- Purpose: clamp a small strain wave gear's fixed ring and carry the motor rotor's bearings. Ten to a rover, so 30 a year.
- Datum: z = 0 is the gear ring's face, with z toward the motor.
- Gear ring and housing bore: Ø40. Six M2.5 screws on radius 17.5 pass through ring and housing into the output collar.
- The gear's moving parts reach Ø27.8 at z = 0.
- Two bearings 686ZZ (6 × 13 × 5), at z = 0.4 to 5.4 and 6.4 to 11.4. Their inner rings are pressed onto the rotor, with a 1 mm shim between.
- In some drives a brake with a Ø16.1 bore sits round the bearings from z = 3 to 11.8.
- Rotor speed up to 6,000 rpm. Closed from dust.

Clamping the gear and centring the rotor in one turned piece ties both to the same Ø40 bore. I turn it from 6061 in two chuckings.

The flange is 3 mm thick and Ø39.97, a close fit in the housing. Inside Ø28.6 its face is set back by 0.4 mm, so the turning gear parts can't rub.

The boss is Ø16, to pass inside the brake, and ends at z = 11.4. That leaves 1.5 mm of wall round the bearings.

Because the inner rings are pressed on, the outer rings must slide. Their seats are 13.01 mm, and a 1 mm shoulder with a Ø11 bore stands between them. Each ring meets it from its own side, so the rotor is held both ways along the axis.

The part in OpenSCAD (millimetres):

```openscad
/*
Bearing shield. Clamps the circular spline and carries the rotor's bearings; their outer rings slide in H7 seats, each up to the shoulder between them.
Here z = 0 is the housing's face at the collar; the gear ring's face, the brief's datum, lies at SHIELD_Z = 29.2.
*/

$fn = 96;

GEAR_D = 40;
GEAR_W = 5;
GEAR_SCREW_R = 17.5;
CUP_Z = 7;
GEAR_Z = CUP_Z + 17.2;
SHIELD_Z = GEAR_Z + GEAR_W;
SHIELD_FLANGE = 3;
SHIELD_BOSS = 16;
ROTOR_BEARING_Z = [29.6, 35.6];
CLEAR = 2.9;
eps = 0.01;

low = ROTOR_BEARING_Z[0];
high = ROTOR_BEARING_Z[1];
outer = GEAR_D / 2 - 0.015;
boss = SHIELD_BOSS / 2;
seat = 6.505;

function xy(p) = [p[0], p[1]];
function toward(a, b, d) = a + (b - a) * d / norm(b - a);

// Revolves an outline of [radius, z] about z; a third number chamfers that corner.
module turned(points) {
    n = len(points);
    rotate_extrude()
        polygon([
            for (i = [0 : n - 1])
                let (p = points[i], here = xy(p))
                    each len(p) > 2
                        ? [for (k = [n - 1, 1]) toward(here, xy(points[(i + k) % n]), p[2])]
                        : [here]
        ]);
}

module ring_of(radius, count, z, start = 0) {
    for (k = [0 : count - 1])
        rotate([0, 0, start + k * 360 / count])
            translate([radius, 0, z])
                children();
}

difference() {
    turned([
        [14.3, SHIELD_Z],
        [outer, SHIELD_Z, 0.4],
        [outer, SHIELD_Z + SHIELD_FLANGE, 0.3],
        [boss, SHIELD_Z + SHIELD_FLANGE],
        [boss, high + 5, 0.3],
        [seat, high + 5, 0.3],
        [seat, high],
        [5.5, high],
        [5.5, low + 5],
        [seat, low + 5],
        [seat, low, 0.3],
        [14.3, low]
    ]);
    ring_of(GEAR_SCREW_R, 6, SHIELD_Z - eps, 30)
        cylinder(d = CLEAR, h = SHIELD_FLANGE + 2 * eps);
}
```
